A robot's base has a side opening behind which the backup cells for its position encoders live. The door must carry them, so that they come out with it. Datum: the opening's centre; x along, y up.

- Opening: 104 x 68 mm, in a machined pad of 132 x 96 mm with corners of radius 6.
- Four M4 threads in the pad at (±59, ±41).
- Gasket between: 0.8 mm when tightened.
- On the inside: a circuit board with M3 screws at (-43.5, ±24.5) and (-12.5, ±24.5), and a cell holder with one M3 screw at (24, 0).
- Board, holder and cells weigh well under 0.5 kg.
- No screw hole may open a way past the gasket; IP54.
- 300 robots a year, one door each.

The five inner screws decide the thickness. They need threads, but a thread right through the door would let water in behind the gasket. In 8 mm steel the holes can be blind: 4.6 mm of M3 thread, and about 1 mm of metal left beyond the drill's tip.

A thinner sheet would need welded studs or sealed screws. I take the extra steel to avoid those operations, since the door's 0.8 kg doesn't matter on a base that stands still.

The blank is laser-cut from S235 to the pad's own outline, 132 x 96 mm with 6 mm corners, then drilled and tapped. Four 4.5 mm holes take the outer screws. They lie outside the opening, where the gasket surrounds them. The plate is stiff enough to press the gasket between screws 118 mm apart.

The part in build123d (millimetres):

```python
"""Battery hatch."""

from typing import NamedTuple
from build123d import *

PITCH = {3: 0.5, 4: 0.7, 5: 0.8, 6: 1, 8: 1.25, 10: 1.5, 12: 1.75}
TAP_DRILL = {3: 2.5, 4: 3.3, 5: 4.2, 6: 5, 8: 6.8, 10: 8.5, 12: 10.2}
CLEARANCE = {3: 3.4, 4: 4.5, 5: 5.5, 6: 6.6, 8: 9, 10: 11, 12: 13.5}


class Holes(NamedTuple):
    """Like holes. Each place lies on the surface, its z out of the metal."""
    places: list
    d: float
    depth: float
    thread: float = 0  # tapped length; d is then the thread's size
    through: bool = True
    counterbore: tuple = ()  # diameter, depth
    reamed: bool = False


def level(z):
    return Plane.XY.offset(z)


def corners(u0, u1, v0, v1, r=0):
    return [(u, v, r) if r else (u, v) for u, v in ((u0, v0), (u1, v0), (u1, v1), (u0, v1))]


def shifted(points, by):
    return [(u + by[0], v + by[1], *r) for u, v, *r in points]


def centred(size, r=0):
    return corners(-size[0] / 2, size[0] / 2, -size[1] / 2, size[1] / 2, r)


def on(plane, points, reverse=False):
    """Places at points of a plane, looking along its normal or against it."""
    return [plane.location * Pos(u, v) * Rot(180 * reverse, 0, 0) for u, v in points]


def tapped(places, size, length):
    return Holes(places, size, length + 3 * PITCH[size], length, through=False)


def clear(places, size, wall, counterbore=()):
    return Holes(places, CLEARANCE[size], wall, counterbore=counterbore)


def outline(points, plane=Plane.XY):
    """A closed sketch through (u, v) or (u, v, corner radius)."""
    with BuildSketch(plane) as sketch:
        Polygon(*[p[:2] for p in points], align=None)
        for u, v, r in (p for p in points if len(p) == 3 and p[2]):
            fillet(sketch.vertices().sort_by_distance((u, v, 0))[0], r)
    face = sketch.sketch.face()
    return face if face.normal_at().dot(plane.z_dir) > 0 else -face


def pad(face, depth, edge=0, taper=0, mode=Mode.ADD):
    """Extrudes a sketch; edge rounds the rim of its far end."""
    with BuildPart(mode=Mode.PRIVATE) as feature:
        extrude(face, depth, taper=taper)
        if edge:
            fillet(feature.faces().sort_by(Axis((0, 0, 0), face.normal_at() * depth))[-1].edges(), edge)
    add(feature.part, mode=mode)


def turn(points, plane=Plane.XY, mode=Mode.ADD):
    """Revolves an outline of (radius, height) about the plane's normal."""
    revolve(outline(points, Plane(plane.origin, plane.x_dir, -plane.y_dir)), Axis(plane.origin, plane.z_dir), mode=mode)


def drill(table):
    for holes in table:
        r = (TAP_DRILL[holes.d] if holes.thread and not holes.through else holes.d) / 2
        steps = [(r, -holes.depth - holes.through), (0, -holes.depth - (1 if holes.through else 0.6 * r))]
        if holes.thread and not holes.through:
            steps = [(holes.d / 2, -holes.thread), (r, -holes.thread), *steps]
        if holes.counterbore:
            steps = [(holes.counterbore[0] / 2, -holes.counterbore[1]), (r, -holes.counterbore[1]), *steps]
        with BuildPart(mode=Mode.PRIVATE) as cutter:
            turn([(0, 0.5), (steps[0][0], 0.5), *steps])
        with Locations(*holes.places):
            add(cutter.part, mode=Mode.SUBTRACT)


HATCH = (132, 96)
HATCH_THICK, HATCH_SCREWS = 8, corners(-59, 59, -41, 41)  # thick enough for blind threads, so that no hole passes its gasket by
BOARD_AT = (-28, 0)
BOARD_HOLES = corners(-15.5, 15.5, -24.5, 24.5)
CELL_AT = (24, 0)
BOARD_SPOTS = shifted(BOARD_HOLES, BOARD_AT)
HATCH_HOLES = [clear(on(level(HATCH_THICK), HATCH_SCREWS), 4, HATCH_THICK), tapped(on(level(HATCH_THICK), [*BOARD_SPOTS, CELL_AT]), 3, 4.6)]

with BuildPart() as piece:
    pad(outline(centred(HATCH, 6)), HATCH_THICK)
    drill(HATCH_HOLES)

result = piece.part
```
